- A quarter of the front of a toy's ring. It serves at the upper right and, turned over about the fore-and-aft axis, at the lower left. Two per toy, 400,000 a year.
- Origin: spin axis and the ring's middle plane; x right, y to the rear, z up; upper right position.
- Ring's outside, shared with the neighbours: flat at z 9.3 to radius 37, then through radius 45.5 at z 8.1 and 50.8 at z 3. Below z 3 the front edge stays open as a slot.
- Neighbouring shells: seams at x = 0 and x = 36.2.
- Gearbox: side wall at x 16.8, front wall at y -36.5. At the lower left a bay of it stands inside the shell, out to x -24.8 and down to z -7.
- Micro battery, at the lower left only: 8 mm across, runs out to the front through the slot at x -17.5, down to z -2.7.
- Gearbox eye at (8, -40.4), top at z 0.8; a 2.5 mm pin comes up through it to z 3.6.
- Side shell's eye at (32.6, -27), top at z 0; pin to z 2.8.
- Pushed on and pried off by hand, 25 to 45 N at each of the two pins. Indoors.

A child handles this shell and pries it off again and again, so it is tough ABS with a 1.3 mm skin. It is only roof and outer edge. The skin stops 3 mm above the middle plane, which leaves the slot open.

Two bosses, 4.8 mm across, hang from the roof and stand on the eyes, one at z 0.8 and one at z 0. Their holes grip the 2.5 mm pins on three flats, 0.08 mm tight, for the first 3 mm. A plain 2.3 mm core goes on to z 7.4, so the bosses are no solid lumps. The roof over it is 1.4 to 1.6 mm thick, against 1.3 mm elsewhere. A core that stopped at z 6.6 would leave 2.2 to 2.4 mm, and the roof would sink there.

The edge stands 0.1 mm back from each seam, so that small errors don't add up round the ring, and 0.4 mm from the gearbox walls. Because all features lie on this half's own side, the same shell fits turned over, and one tool serves both places. Panel lines 0.2 mm deep, one of 0.25 mm round the shoulder, a small notch, a short inner wall and a rib complete it.

CAD program (CadQuery, mm):

```python
"""Front shell plain."""

import math
import cadquery as cq

WALL = 1.3
DRAFT = 1
CRUSH, SLIP = 0.08, 0.1  # a push fit is tight on three flats or on crush ribs, and clear elsewhere
PLAY = 0.2
SEAM = 0.1  # each shell stands back from a seam by this
LEAD_IN = 0.3
PEG_D, HOLE_DEPTH = 2.5, 3
HOLE_BOSS_D = 4.8
EYE_T = 1.6
LINE_W, LINE_DEPTH, RING_LINE_DEPTH = 0.5, 0.25, 0.2  # panel lines
REACH = 60  # beyond the ring
RING_R = 51
RING_H = 9.3
FLAT_R, SHOULDER, LIP = 37, (45.5, 8.1), (50.8, 3)
SEAM_X, BOSS_FLOOR = 36.2, 7.4  # the second leaves the roof over a boss little thicker than the skin
FRONT_TIP = [(34.3, -6.5), (31.6, -13.7), (26.4, -21.8)]  # arc of the opening
FRONT_EDGE = [(23.8, -19.8), (18.6, -23.6), (18.6, -29), (17.2, -33), (17.2, -36.9)]
FRONT_NOTCH = (1.3, 5.1, -38.9, -36)
FRONT_EYE, SIDE_EYE = (8, -40.4), (32.6, 27)
SLOT_WALL_X, SLOT_WALL_Y = 27.3, (-41.8, -36)
SLOT_RIB_X, SLOT_RIB_Y, SLOT_RIB_T = 9.5, (-49.3, -44), 1.2
HATCH = (26.5, 32.5, 46.3, 49.2)  # shallow panel on the shoulder: x0, x1, r0, r1
BROW_LINE = [(17.8, -36), (20.4, -47)]


def level(z, at=(0, 0)):
    return cq.Workplane("XY", origin=(*at, z))


def block(x0, x1, y0, y1, z0, z1):
    return level(z0, ((x0 + x1) / 2, (y0 + y1) / 2)).rect(x1 - x0, y1 - y0).extrude(z1 - z0)


def ring_body(inset=0):
    """The upper half of the ring as a solid disc, or what lies so far inside its skin."""
    lean = math.atan2(RING_H - SHOULDER[1], SHOULDER[0] - FLAT_R) * 2
    flat = (FLAT_R, RING_H - inset)
    shoulder = (SHOULDER[0] - inset * math.sin(lean), SHOULDER[1] - inset * math.cos(lean))
    lip, low = (LIP[0] - inset, LIP[1]), -inset
    return (
        cq.Workplane("XZ")
        .moveTo(*lip)
        .lineTo(RING_R - inset, low)
        .lineTo(0, low)
        .lineTo(0, flat[1])
        .lineTo(*flat)
        .tangentArcPoint(shoulder, relative=False)
        .tangentArcPoint(lip, relative=False)
        .close()
        .revolve(360, (0, 0, 0), (0, 1, 0))
    )


def ring_skin():
    """The ring's outside, with the line that runs round its shoulder."""
    r, h = SHOULDER
    line = (
        cq.Workplane("XZ")
        .polyline([(r - LINE_W, h + 1), (r - LINE_W / 2, h - LINE_DEPTH), (r + LINE_W / 2, h - LINE_DEPTH), (r + LINE_W, h + 1)])
        .close()
        .revolve(360, (0, 0, 0), (0, 1, 0))
    )
    return ring_body().cut(line)


def hanging_wall(x, span, end):
    """A wall that hangs from the roof down to a level, narrowing by the draft."""
    height = RING_H - end
    flare = 2 * height * math.tan(math.radians(DRAFT / 2))
    return (
        level(RING_H, (x, sum(span) / 2))
        .rect(SLOT_RIB_T + flare, span[1] - span[0] + flare)
        .extrude(-height, taper=DRAFT / 2)
    )


def peg_pin(at, mouth):
    """A six-sided hole for a round peg or shaft. Every other flat is tight, so that its boss gives in bending."""
    tight = cq.Workplane("XY").polygon(3, 2 * (PEG_D - CRUSH)).extrude(HOLE_DEPTH).rotate((0, 0, 0), (0, 0, 1), 30)
    pin = cq.Workplane("XY").polygon(6, (PEG_D + SLIP) / math.cos(math.pi / 6)).extrude(HOLE_DEPTH).intersect(tight)
    # The cone that opens a hole's mouth.
    depth = LEAD_IN + SLIP
    cone = cq.Solid.makeCone(PEG_D / 2 + LEAD_IN, PEG_D / 2 + LEAD_IN - depth, depth)
    return pin.union(cq.Workplane(obj=cone)).translate((*at, mouth))


def cored_hole(at, start, floor):
    """A peg hole that goes on with draft, so that its boss is no lump."""
    land = start + HOLE_DEPTH
    core = level(land, at).circle((PEG_D - PLAY) / 2).extrude(floor - land, taper=DRAFT / 2)
    return peg_pin(at, start).union(core)


bosses = [(FRONT_EYE, EYE_T / 2), ((SIDE_EYE[0], -SIDE_EYE[1]), 0)]

room = ring_body(WALL).union(level(-WALL).circle(REACH).extrude(LIP[1] + WALL))
for at, end in bosses:
    room = room.cut(level(end, at).circle(HOLE_BOSS_D / 2).extrude(RING_H - end, taper=-DRAFT / 2))
for x, span, end in ((SLOT_WALL_X, SLOT_WALL_Y, 0), (SLOT_RIB_X, SLOT_RIB_Y, LIP[1])):
    room = room.cut(hanging_wall(x, span, end))

rest = [*FRONT_EDGE, (SEAM, FRONT_EDGE[-1][1]), (SEAM, -REACH), (SEAM_X - SEAM, -REACH), (SEAM_X - SEAM, FRONT_TIP[0][1])]
plan = (
    cq.Workplane("XY")
    .moveTo(*FRONT_TIP[0])
    .threePointArc(*FRONT_TIP[1:])
    .polyline(rest, includeCurrent=True)
    .close()
    .extrude(RING_H + 1)
)

# panel lines, sunk into the ring's skin
x0, x1, r0, r1 = HATCH
bottom, top = LIP[1] + LINE_DEPTH, RING_H + 1
hatch = level(bottom).circle(r1).circle(r0).extrude(top - bottom).intersect(block(x0, x1, -REACH, 0, bottom, top))
(bx0, by0), (bx1, by1) = BROW_LINE
brow = (
    level(bottom, ((bx0 + bx1) / 2, (by0 + by1) / 2))
    .slot2D(math.hypot(bx1 - bx0, by1 - by0) + LINE_W, LINE_W, math.degrees(math.atan2(by1 - by0, bx1 - bx0)))
    .extrude(top - bottom)
)
lines = hatch.union(brow).cut(ring_body(RING_LINE_DEPTH))

shell = ring_skin().intersect(plan).cut(lines).cut(room)
for at, end in bosses:
    shell = shell.cut(cored_hole(at, end, BOSS_FLOOR))
shell = shell.cut(block(*FRONT_NOTCH, LIP[1] + WALL * 3, RING_H + 1))

result = shell
```
